- Locks a drone arm's folding joint by hand: it must hold the two halves together with about 600 N from no more than 3 N m.
- Positions are along the arm from the split, outward positive.
- Inner half: external thread M30 × 1.5 from −11 to −5.3.
- Outer half: 28 mm across up to +10, where a shoulder drops to a smooth 24 mm.
- To fold, the sleeve moves outward until it is clear of everything below +8. The hinge pin lies 7 mm below the arm's axis, so at 90° a sleeve nearer than that would strike the inner half's thread. A screw head on the outer half blocks it at +36.
- It stays on the arm when open, and rotor vibration up to 103 Hz must not unscrew it.
- Outdoor use with dust; opened and shut several times a day.
- 120 a year.

One ring that screws onto the inner half and hooks behind the outer half's shoulder does the job, like a union nut. At a friction of 0.15, thread and shoulder together need about 2.8 N m for 600 N. That takes a dry PTFE film on both, renewed as it wears: bare anodised faces rub at 0.2 or more, and 3 N m then gives at most about 480 N.

It is turned from 6061 and anodised, because the thread is worked daily in dust. The internal thread is 9 mm long and covers the whole mating thread. Beyond it the bore is 28.4 mm, to pass over the barrel, and then a 6 mm flange of 24.2 mm bore bears on the shoulder.

The length of 27 mm fits the 28 mm between +8 and the screw head. After four turns the sleeve is free, and 20 mm of travel brings its inner end to +9, which clears the fold by 1 mm.

A groove of 26.5 mm diameter in the flange holds an O-ring of 1.5 mm cord. On the 24 mm surface it has 1.25 mm of room, so it is squeezed by a sixth, and its drag resists unscrewing.

CAD program (CadQuery, mm):

```python
"""Lock sleeve. A union nut: screwed on the inner half, its flange draws the outer half against the split, by 600 N at 3 N m. The knurl is drawn plain"""

import cadquery as cq

SOCKET_D = 24
COLLAR_Z = 10
LOCK_THREAD = 30
THREAD_FROM = -11
SLEEVE_D, SLEEVE_L, SLEEVE_EDGE, SLEEVE_SHOULDER = 33, 27, 0.6, 1.5
SLEEVE_THREAD_L = 9
SLEEVE_BORE = 28.4
SLEEVE_PLAY = 0.2
ORING_GROOVE_D = 26.5
ORING_GROOVE_W = 2

SLEEVE_END, SLEEVE_THREAD_TO, FLANGE_BORE = THREAD_FROM + SLEEVE_L, THREAD_FROM + SLEEVE_THREAD_L, SOCKET_D + SLEEVE_PLAY
ORING_Z = (COLLAR_Z + SLEEVE_END) / 2
SLEEVE_OUTSIDE = [(SLEEVE_D / 2 - SLEEVE_EDGE, THREAD_FROM), (SLEEVE_D / 2, THREAD_FROM + SLEEVE_EDGE),
                  (SLEEVE_D / 2, SLEEVE_END - SLEEVE_SHOULDER), (SLEEVE_D / 2 - SLEEVE_SHOULDER, SLEEVE_END)]
SLEEVE_INSIDE = [(LOCK_THREAD / 2 + 0.3, THREAD_FROM), (LOCK_THREAD / 2, THREAD_FROM + 0.3), (LOCK_THREAD / 2, SLEEVE_THREAD_TO), (SLEEVE_BORE / 2, SLEEVE_THREAD_TO),
                 (SLEEVE_BORE / 2, COLLAR_Z), (FLANGE_BORE / 2 + 0.3, COLLAR_Z), (FLANGE_BORE / 2, COLLAR_Z + 0.3), (FLANGE_BORE / 2, SLEEVE_END)]

oring_groove = (
    cq.Workplane("XY")
    .workplane(offset=ORING_Z - ORING_GROOVE_W / 2)
    .circle(ORING_GROOVE_D / 2)
    .extrude(ORING_GROOVE_W)
)

sleeve = (
    cq.Workplane("XZ")
    .polyline(SLEEVE_OUTSIDE + SLEEVE_INSIDE[::-1])
    .close()
    .revolve(360, (0, 0, 0), (0, 1, 0))
    .cut(oring_groove)
)

result = sleeve
```
